Please design the mount for an emergency stop button on the waist of a walking machine, three a year. The pilot hits it with his palm; count on 100 N.

The button has a 16 mm threaded body, a 20 mm collar in front and a 20 mm ring nut behind, and accepts panels up to 3.5 mm thick. Its mushroom head is 30 mm across. It sits over an open slot, 28 mm wide, in the upper edge of a thick waist plate; its contacts, 20 mm square, hang in that slot. With the button's axis as zero, the waist plate has M3 threads 22 mm to each side and 4 mm higher. The slot's bottom is 14 mm below zero. It must be possible to change the button from the bench.

A flat bridge over the slot is enough. The button is fitted to it on the bench, and the pair then goes on with two M3 screws, so it comes off the same way.

The plate is 56 × 26 mm with 4 mm corners, and covers the 28 mm slot with 14 mm to spare on each side. The button's hole is 16.2 mm. The screws' 3.4 mm holes are far enough out for a key to pass the mushroom head.

Beside the button hole 9.8 mm of width remain. Even if 100 N pressed on a point in mid-span, 2 mm of thickness would see 700 / (9.8 × 2² / 6) = 107 MPa, which 6061-T6 stands. The laser cuts the outline and all three holes at once, so nothing is left to drill.

CAD program (FreeCAD, mm):

```python
"""Stop plate. Lies on the waist plate's face at y = -155. The button's axis runs along y at x = 0, z = 362; z is up, and the mushroom head looks to +y"""

import FreeCAD as App
import Part
from FreeCAD import Vector

BACK_PLATE = (-163, -155)
CLEARANCE = {2: 2.4, 2.5: 2.9, 3: 3.4, 4: 4.5, 5: 5.5, 6: 6.6, 8: 9}
Y = Vector(0, 1, 0)


def bore(d, spots, w0, w1):
    """Cutters for through holes along y."""
    return [Part.makeCylinder(d / 2, w1 - w0 + 2, Vector(x, w0 - 1, z), Y) for x, z in spots]


def cleared(size, spots, w0, w1):
    return bore(CLEARANCE[size], spots, w0, w1)


EMERGENCY_STOP_D = 16  # threaded body in the hole
EMERGENCY_STOP_PANEL = 2  # panel thickness that it is drawn for
STOP_Z = 362
STOP_SCREWS = [(x, STOP_Z + 4) for x in (-22, 22)]

plate = Part.makeBox(56, EMERGENCY_STOP_PANEL, 26, Vector(-28, BACK_PLATE[1], STOP_Z - 13))
corners = [e for e in plate.Edges if e.BoundBox.YLength > EMERGENCY_STOP_PANEL / 2]
plate = plate.makeFillet(4, corners)

holes = bore(EMERGENCY_STOP_D + 0.2, [(0, STOP_Z)], BACK_PLATE[1], BACK_PLATE[1] + EMERGENCY_STOP_PANEL)
holes += cleared(3, STOP_SCREWS, BACK_PLATE[1], BACK_PLATE[1] + EMERGENCY_STOP_PANEL)

result = plate.cut(holes)
Part.show(result)
```
